A cover is wanted for the spinning rotor of an underwater scooter's thruster, to give the water a smooth path from the propeller's hub to the motor pod. It turns with the rotor at 3,800 rpm.

Measure from the rotor's front face, forward positive. The rotor is 48 mm across and reaches back to -29. A 14 mm hub stands on its front, and the propeller's 26 mm hub begins at +11. The fixed pod, 58 mm across, begins at -32. Two M3 × 8 screws enter the rotor's face on a 16 mm radius, and need 4 mm of thread there. The motor runs flooded with salt water, so sand and water need a way out. 20,000 a year are needed.

Fast rotation and a flooded inside call for a light, even shell. I mould it in PC-ABS, 2 mm thick and 55.2 mm across. At 3,800 rpm the hoop stress is ρω²r² = 1150 × 398² × 0.0276² Pa, about 0.14 MPa, so the wall is set by moulding and handling.

The front is flat to the propeller hub's diameter, then curves back into the cylinder. It ends at +10, 1 mm short of the propeller, and the rear rim stops 1 mm ahead of the pod, so nothing rubs. At the rim there is 1.6 mm round the rotor.

Two bosses stand on the rotor's face, with 4 mm of plastic under each screw head; that leaves the M3 × 8 screws their 4 mm of thread. The heads sink into 6.2 mm wells, out of the flow. A central hole fits round the 14 mm hub, and two 3 mm holes flush the inside.

CAD program (OpenSCAD, mm):

```openscad
// Motor dome. Covers the rotor and turns with it.
//
// z points forward; the rotor's front face, from which the brief measures, lies at z = 30.

$fn = 96;

DRAFT = 1.0;
SMALL_WELL = 6.2;  // for the M3 heads
PIN_DRAFT = 0.6;
POD_RIM_Z = -2;
PLATE_Z = 26;
PLATE_T = 4;
PLATE_HUB_D = 14;
DOME_SCREW_R = 16;
DOME_R = 27.6;
DOME_SEAT_Z = 34;
DOME_TOP_Z = 40;
PROP_HUB_R = 13;
CURVE_STEPS = 48;

function bezier(a, b, c, d, n = CURVE_STEPS) = [
    for (i = [0 : n])
        let (t = i / n, s = 1 - t)
            s * s * s * a + 3 * s * s * t * b + 3 * s * t * t * c + t * t * t * d
];

// A drafted boss or core pin along z: d at its tip, growing toward its root.
module post(d, tip, root, draft = PIN_DRAFT) {
    length = abs(root - tip);
    translate([0, 0, tip])
        rotate([root < tip ? 180 : 0, 0, 0])
            cylinder(h = length, r1 = d / 2, r2 = d / 2 + length * tan(draft));
}

module polar_pair(radius, start = 0) {
    for (a = [0, 180])
        rotate([0, 0, start + a])
            translate([radius, 0, 0])
                children();
}

module dome(wall = 0) {
    r = DOME_R - wall;
    top = DOME_TOP_Z - wall;
    bottom = POD_RIM_Z + 1 - wall;
    rotate_extrude($fn = 192)
        polygon(concat(
            [[0, top], [0, bottom], [r, bottom]],
            bezier(
                [r - 0.4, PLATE_Z + 1],
                [r - 0.55, top - 5.5 + wall / 2],
                [PROP_HUB_R + 8 - wall / 2, top],
                [PROP_HUB_R, top]
            )
        ));
}

difference() {
    dome();

    // the hollow, less the screw bosses
    difference() {
        dome(2);
        polar_pair(DOME_SCREW_R)
            post(SMALL_WELL + 3.4, PLATE_Z + PLATE_T, DOME_TOP_Z);
    }

    polar_pair(DOME_SCREW_R) {
        post(SMALL_WELL, DOME_SEAT_Z, DOME_TOP_Z + 1, DRAFT);
        post(3.4, DOME_SEAT_Z + 1, PLATE_Z + 1);
    }

    // flushing holes
    polar_pair(DOME_SCREW_R, 90)
        post(3, DOME_TOP_Z + 1, DOME_SEAT_Z);

    post(PLATE_HUB_D + 0.15, DOME_TOP_Z + 1, DOME_TOP_Z - 3, 3);
}
```
